The thin, foam-lined skins of our survey aircraft's wing need support behind the main spar, or they buckle when the sun warms them. Design that support, which stands upright along the span; 120 a year.

Measure outward from the root rib's outer face, and heights from the chord plane. The space between the foams runs from about -1 to 23 mm at the root and from 1.5 to 11.5 mm at 836 mm out. Five ribs cross it, at 150.5, 192.5 and 336.5 mm (2 mm thick) and at 503.5 and 826.5 mm (3 mm thick). They are lowered over it from above, with slits 1.7 mm wide that end at height 7. Two more ribs end against its front face. Power and servo leads, up to 4 mm thick, must cross it within 100 mm of the root.

It keeps two skins apart and carries little else, so weight matters more than strength. I use 1.5 mm birch plywood, laser-cut to follow both foam faces, about 24 mm high at the root and 10 mm at the outer end. It runs from the root rib to just past the last rib, in one piece.

The ribs come down from above, so the spar is notched from its upper edge to height 7. The two slits then lock like a crate's dividers, with 0.1 mm of play, and stand square before any glue is applied. Under the notches some 5 to 8 mm of spar stays whole.

Between the root and the fourth rib I cut six windows and leave rims of about 4 mm along the foams, where the skins need their support. The first window is 80 mm long and passes the leads. Further out the spar is too low for windows to save much, and it stays solid.

The part in CadQuery (millimetres):

```python
"""Rear spar. Halves the skins' panels from the root outward; the wing's leads pass through its first window.
Drawn flat: x runs outward from the aircraft's middle, with the root rib's outer face at 113.5, and the sketch's y is the height from the chord plane."""

import math
import cadquery as cq

WALL = 1.0
WING_WALL = {1: 0.5, -1: 0.5}
CORE_T = 3
EDGE = 1.0  # half the thickness of every trailing edge
SEAM = 0.5  # open seam round covers and between modules
PLY = 3
THIN = 2
SHEET = 1.5
PLAY = 0.1  # each side of a tab in its slot
LAY = 0.18  # glue line between a skin and its foam
ROOT_X, ROOT_CHORD = 110, 326
WING_FOIL = (0.06, 0.038)  # half thickness and camber, as shares of the chord
WING_PLAN = ((ROOT_X, 0, ROOT_X, ROOT_CHORD), (1048, -7, 988, 252))  # root and tip sections (x, y of both edges)
AILERON_X = (620, 940)
REAR_SPAR_Y = 191
REAR_LAP_Z = 7
RIB_RIM = 4.5
RIBS = {"root": (ROOT_X + SEAM, PLY), "inner nacelle": (264, THIN), "outer nacelle": (306, THIN), "sleeve": (450, THIN),  # inner face and thickness
        "inner hinge": (AILERON_X[0] - PLY, PLY), "inner servo": (700, THIN), "outer servo": (760, THIN), "outer hinge": (AILERON_X[1], PLY)}
LAPPED_RIBS = [name for name in RIBS if name != "root" and "servo" not in name]  # those that cross the rear spar
SIDES = (1, -1)  # upper, lower


def row_at(rows, s):
    """The row at s, on smooth curves through the rows that never overshoot them."""
    rates = [[(v - u) / (b[0] - a[0]) for u, v in zip(a, b)] for a, b in zip(rows, rows[1:])]
    slopes = [rates[0], *([2 * p * q / (p + q) if p * q > 0 else 0 for p, q in zip(a, b)] for a, b in zip(rates, rates[1:])), rates[-1]]
    k = max(0, min(len(rows) - 2, sum(r[0] <= s for r in rows) - 1))
    h = rows[k + 1][0] - rows[k][0]
    t = (s - rows[k][0]) / h
    return [(1 + 2 * t) * (1 - t) ** 2 * a + t * (1 - t) ** 2 * h * p + t * t * (3 - 2 * t) * b + t * t * (t - 1) * h * q
            for a, b, p, q in zip(rows[k], rows[k + 1], slopes[k], slopes[k + 1])]


def naca(u):
    return 10 * (0.2969 * math.sqrt(u) - 0.126 * u - 0.3516 * u * u + 0.2843 * u ** 3 - 0.1036 * u ** 4)


def foil(chord, thick, camber, side, wall=0.0):
    """One side of an aerofoil as (distance, height), inside a wall."""
    arch = lambda u: (0.8 * u - u * u) / 0.16 if u < 0.4 else (0.2 + 0.8 * u - u * u) / 0.36
    high = lambda u: thick * naca(u) + side * camber * arch(u) + EDGE * math.sqrt(u)
    points = [(wall, 0)]
    for k in range(1, 19):
        u = (1 - math.cos(k * math.pi / 36)) * (1 - 1.5 * (wall > 0) / chord)
        slope = math.atan2(high(u) - high(u - 1e-4), chord * 1e-4)
        points.append((max(chord * u + wall * math.sin(slope), wall + 0.8 * chord * u), max(high(u) - wall * math.cos(slope), 0.3 - max(wall - WALL, 0))))
    return points


def panel_section(edges, shares, wall):
    """Upper and lower points of a wing's or tailplane's section between its edges (x0, y0, x1, y1)."""
    x0, y0, x1, y1 = edges
    chord = y1 - y0
    return [[cq.Vector(x0 + (x1 - x0) * s / chord, y0 + s, side * h)
             for s, h in foil(chord, shares[0] * chord, shares[1] * chord, side, wall)] for side in SIDES]


def panel_points(plan, shares, x, wall=0.0):
    """Upper and lower (y, z) of a panel at x."""
    root, tip = (panel_section(edges, shares, wall) for edges in plan)
    return [[(a + (b - a) * ((x - a.x) / (b.x - a.x))).toTuple()[1:] for a, b in zip(p, q)] for p, q in zip(root, tip)]


def inner_points(plan, shares, x, walls, gap):
    """Upper and lower (y, z) of a panel at x, a gap inside its skins."""
    return [panel_points(plan, shares, x, walls[side] + gap)[side < 0] for side in SIDES]


def wing_z(x, y, side, wall=0.0):
    return row_at(panel_points(WING_PLAN, WING_FOIL, x, wall)[side < 0], y)[1]


def core_points(x, level, depth=0.0):
    """The bonded face of the upper or lower foam at x, or a depth under it, as (y, z) from behind the nose to where the trailing edge closes in."""
    points = [cq.Vector(*p, 0) for p in inner_points(WING_PLAN, WING_FOIL, x, WING_WALL, LAY)[level < 0]]
    inward = [(c - a).cross(cq.Vector(0, 0, level)).normalized() for a, c in zip(points, points[2:])]
    return [(p + n * depth).toTuple()[:2] for p, n in zip(points[1:], inward)][1:]


def spar_outline(x0, x1, y, thick):
    """The room between the skins' foams, as upper and lower (x, z)."""
    xs = [x0 + (x1 - x0) * k / 10 for k in range(11)]
    return [[(x, side * min(side * row_at(core_points(x, side, CORE_T + PLAY), v)[1] for v in (y, y + thick))) for x in xs] for side in SIDES]


upper, lower = spar_outline(sum(RIBS["root"]), AILERON_X[1] + 10, REAR_SPAR_Y, SHEET)
spar = (
    cq.Workplane("XY")
    .spline(upper)
    .lineTo(*lower[-1])
    .spline(lower[-2::-1], includeCurrent=True)
    .close()
    .extrude(SHEET)
)

# slots for the ribs, open at the top
for name in LAPPED_RIBS:
    x, thick = RIBS[name]
    slot = cq.Workplane("XY", origin=(x - PLAY, REAR_LAP_Z, 0)).box(thick + 2 * PLAY, 50, SHEET, centered=False)
    spar = spar.cut(slot)

# windows
for x0, x1 in ((128, 208), (216, 256), (316, 374), (382, 442), (460, 530), (538, 608)):
    z0, z1 = sorted(wing_z(x1, REAR_SPAR_Y, level) - level * (CORE_T + RIB_RIM) for level in SIDES)
    window = cq.Workplane("XY", origin=(x0, z0, 0)).box(x1 - x0, z1 - z0, SHEET, centered=False).edges("|Z").fillet(3)
    spar = spar.cut(window)

result = spar
```
